The nose of a 300 km/h drone is also its battery door, opens 110 degrees, carries the pilot's camera and stops the pack from sliding forward with 7 N. With the centre of its rim as datum and z up, it closes on the 60 mm collar of a 59 mm body, which has a lip of 28.05 mm radius, 2 mm high, with a gap 15 mm wide at the hinge and another at the latch; it turns on a 2 mm pin along y at x = -26.5, z = -8 in a notch 10.5 mm wide, and is locked by a 1.5 mm pin along y at x = 32.3, z = -3.5 in a slot 4.5 mm wide. The pack's top, 43 x 34 mm and 1.3 mm towards -y, lies at z = 6.5 under 10 mm pads squeezed to 2.8 mm; the camera's holder bolts up to z = 34 by M2 screws at y = ±17.5, and its 15 mm lens looks out from x = -2, z = 44.3, 45 degrees towards +x. Outdoor use, 150 a year.

Most of the door's fittings grow from the inside of a thin pointed shell, so it is printed in ASA, point up. The supports come out through the open end.

The shell is 65 mm tall with a 1.2 mm wall at the rim, which leaves 0.25 mm round the body's lip. The hinge tongue is 10 mm wide and the latch lug 4 mm thick, so each has 0.25 mm of play a side. Both run up into a thickened patch inside the wall, which spreads their pull over more than the thin rim.

Two shoulders at z = 9.3 mm press on opposite corners of the pack through the pads and leave the middle free for its leads. The screws of the camera's holder enter brass inserts in two bosses. The window is an oval of 20.5 x 18.5 mm, longer in the plane of the tilt, so that the camera's angle can be trimmed.

CAD program (CadQuery, mm):

```python
"""Nose cone."""

import math
import cadquery as cq

JOINT_Z = 198
SEAM_Z = 342
TOP_Z = 407
BARREL_R, WALL = 29.5, 1.2
BORE_R = BARREL_R - WALL
NOSE_LINE = [(BARREL_R, 0), (27.6, 21), (23.4, 36), (17.4, 48), (8.4, 59.6), (1, TOP_Z - SEAM_Z)]
NOSE_ROOM = [(BORE_R, 0), (26.4, 20.8), (22.2, 35.6), (16.4, 47.3), (7.5, 58.7), (0.5, 63.6)]
COLLAR_H = 11
SEAM_BREAK = 0.3
LIP_H = 2
HINGE_X = -26.5
HINGE_Z = -8
HINGE_D = 2
TONGUE_W = 10
KNUCKLE_R = 2.8
PIVOT_PLAY = 0.3
LATCH_X = 32.3
LATCH_Z = -3.5
LUG_R = 2.7
LUG_T = 4
DOUBLER_X, DOUBLER_W, DOUBLER_H = 24.6, 11, 12  # behind the nose's lug and tongue
WIRE_D = 1.5
CAMERA_X, CAMERA_Z, CAMERA_TILT, WINDOW, WINDOW_DROP = -2, 44.3, 45, (20.5, 18.5), 1.2
LENS_REACH = 16
CRADLE_Z = 32
CRADLE_T = 2
CRADLE_SCREW_Y = 17.5
BOSS_D = 6
INSERT_D = 3
INSERT_L = 4
CROSS_T = 4
EDGE = 0.3
FLOOR_T = 4.5
FLOOR_SPACER_H = 4
FLOOR_FOOT = (9.5, 3)
FLOOR_Z = JOINT_Z + CROSS_T + FLOOR_SPACER_H + FLOOR_FOOT[1]
PACK_H = 135
PACK_Z = FLOOR_Z + FLOOR_T
PAD_D, PAD_T, PAD_SQUEEZE = 10, 4, 1.2
SHOULDERS, SHOULDER_H = [(16.5, -13), (-16.5, 10.5)], 14  # in the nose, over two corners of the pack
SHOULDER_Z = PACK_Z + PACK_H + PAD_T - PAD_SQUEEZE - SEAM_Z


def section(*points):
    """A closed outline of straight lines."""
    return cq.Workplane("XZ").polyline(points).close()


def curved_section(curve, *rest, tangents=None):
    """A closed outline in the XZ plane: a spline, then straight lines back to its start."""
    return cq.Workplane("XZ").spline(curve, tangents=tangents).polyline(rest, includeCurrent=True).close()


def blind_bore(d, depth):
    """A hole along +Z with a lead-in at z = 0."""
    return section((0, 0), (d / 2 + EDGE, 0), (d / 2, EDGE), (d / 2, depth), (0, depth)).revolve()


def lug_outline(root_x, top, bottom):
    """A latch lug, from the seam: a triangle with a round tip about the latch pin."""
    return (
        cq.Sketch()
        .segment((root_x, top), (root_x, bottom))
        .arc((LATCH_X, LATCH_Z), LUG_R, -90, 180)
        .hull()
    )


skin = (
    curved_section(NOSE_LINE, (0, NOSE_LINE[-1][1]), (0, 0), tangents=((0, 1), (-1, 0.6)))
    .revolve()
    .faces("<Z")
    .edges()
    .chamfer(SEAM_BREAK)
)
room = curved_section(NOSE_ROOM, (0, NOSE_ROOM[-1][1]), (0, 0), tangents=((0, 1), (-1, 0.6))).revolve()
nose = skin.cut(room)

# Camera window, oval so that the camera can be tilted
window = (
    cq.Workplane("XY")
    .transformed(rotate=(0, CAMERA_TILT, 0), offset=(CAMERA_X, 0, CAMERA_Z))
    .center(WINDOW_DROP, 0)
    .ellipse(WINDOW[0] / 2, WINDOW[1] / 2)
    .extrude(2 * LENS_REACH)
)
nose = nose.cut(window)

# Hinge tongue, with a doubler inside the wall that steps over the body's lip
doubler_room = cq.Workplane("XY").circle(BORE_R + 0.3).extrude(DOUBLER_H)
step_x, step_z = HINGE_X - 0.7, LIP_H + SEAM_BREAK
hinge_doubler = (
    section(
        (-BARREL_R, 0),
        (step_x, 0),
        (step_x, step_z),
        (HINGE_X + 1.1, step_z),
        (HINGE_X + 1.1, DOUBLER_H),
        (-BARREL_R, DOUBLER_H),
    )
    .extrude(TONGUE_W + 2, both=True)
    .intersect(doubler_room)
)
tongue_room = (
    cq.Workplane("XY")
    .circle(BARREL_R)
    .extrude(-2 * COLLAR_H)
    .union(cq.Workplane("XY").circle(BARREL_R - 0.5).extrude(COLLAR_H))
)
tongue = (
    section(
        (-BARREL_R - 1, HINGE_Z),
        (HINGE_X + KNUCKLE_R, HINGE_Z),
        (HINGE_X + KNUCKLE_R, 0),
        (-BORE_R + 1, 6),
        (-BARREL_R + 0.8, 6),
        (-BARREL_R + 0.8, 0),
        (-BARREL_R - 1, 0),
    )
    .extrude(TONGUE_W / 2, both=True)
    .moveTo(HINGE_X, HINGE_Z)
    .circle(KNUCKLE_R)
    .extrude(TONGUE_W / 2, both=True)
    .moveTo(HINGE_X, HINGE_Z)
    .circle((HINGE_D + PIVOT_PLAY) / 2)
    .extrude(TONGUE_W, both=True, combine="cut")
    .intersect(tongue_room)
)
nose = nose.union(hinge_doubler).union(tongue)

# Latch lug: it runs in through the collar's slot, and up into a doubler inside the wall
latch_doubler = (
    section((DOUBLER_X, 0), (DOUBLER_X, DOUBLER_H), (BARREL_R, DOUBLER_H), (BARREL_R, 0))
    .extrude(DOUBLER_W / 2, both=True)
    .intersect(doubler_room)
)
lug_root = section(
    (DOUBLER_X, 3), (DOUBLER_X, -COLLAR_H + 3), (BARREL_R - 0.5, -COLLAR_H + 3), (BARREL_R - 0.5, 3)
).extrude(LUG_T / 2, both=True)
lug = (
    cq.Workplane("XZ")
    .placeSketch(lug_outline(BARREL_R - 0.5, 3, -COLLAR_H + 3))
    .extrude(LUG_T / 2, both=True)
    .union(lug_root)
    .cut(
        cq.Workplane("XZ")
        .moveTo(LATCH_X, LATCH_Z)
        .circle((WIRE_D + PIVOT_PLAY) / 2)
        .extrude(LUG_T, both=True)
    )
)
nose = nose.union(latch_doubler).union(lug)

# Shoulders that hold the pack down on its floor
shoulder_room = section(
    (12, SHOULDER_Z), (28.5, SHOULDER_Z), (26.7, SHOULDER_Z + SHOULDER_H), (12, SHOULDER_Z + 1)
).revolve()
for x, y in SHOULDERS:
    shoulder = (
        cq.Workplane("XY", origin=(x, y, SHOULDER_Z))
        .transformed(rotate=(0, 0, math.degrees(math.atan2(y, x))))
        .center(PAD_D / 2, 0)
        .slot2D(2 * PAD_D, PAD_D)
        .extrude(SHOULDER_H)
        .intersect(shoulder_room)
    )
    nose = nose.union(shoulder)

# Bosses for the camera cradle
seat_z = CRADLE_Z + CRADLE_T
boss_room = section(
    (0, seat_z), (23.4, seat_z), (21, seat_z + INSERT_L + 2), (0, seat_z + INSERT_L + 2)
).revolve()
for side in (1, -1):
    boss = (
        cq.Workplane("XY", origin=(0, side * (CRADLE_SCREW_Y + BOSS_D / 2), seat_z))
        .slot2D(2 * BOSS_D, BOSS_D, 90)
        .extrude(INSERT_L + 2)
        .intersect(boss_room)
        .cut(blind_bore(INSERT_D, INSERT_L + 2).translate((0, side * CRADLE_SCREW_Y, seat_z)))
    )
    nose = nose.union(boss)

result = nose
```
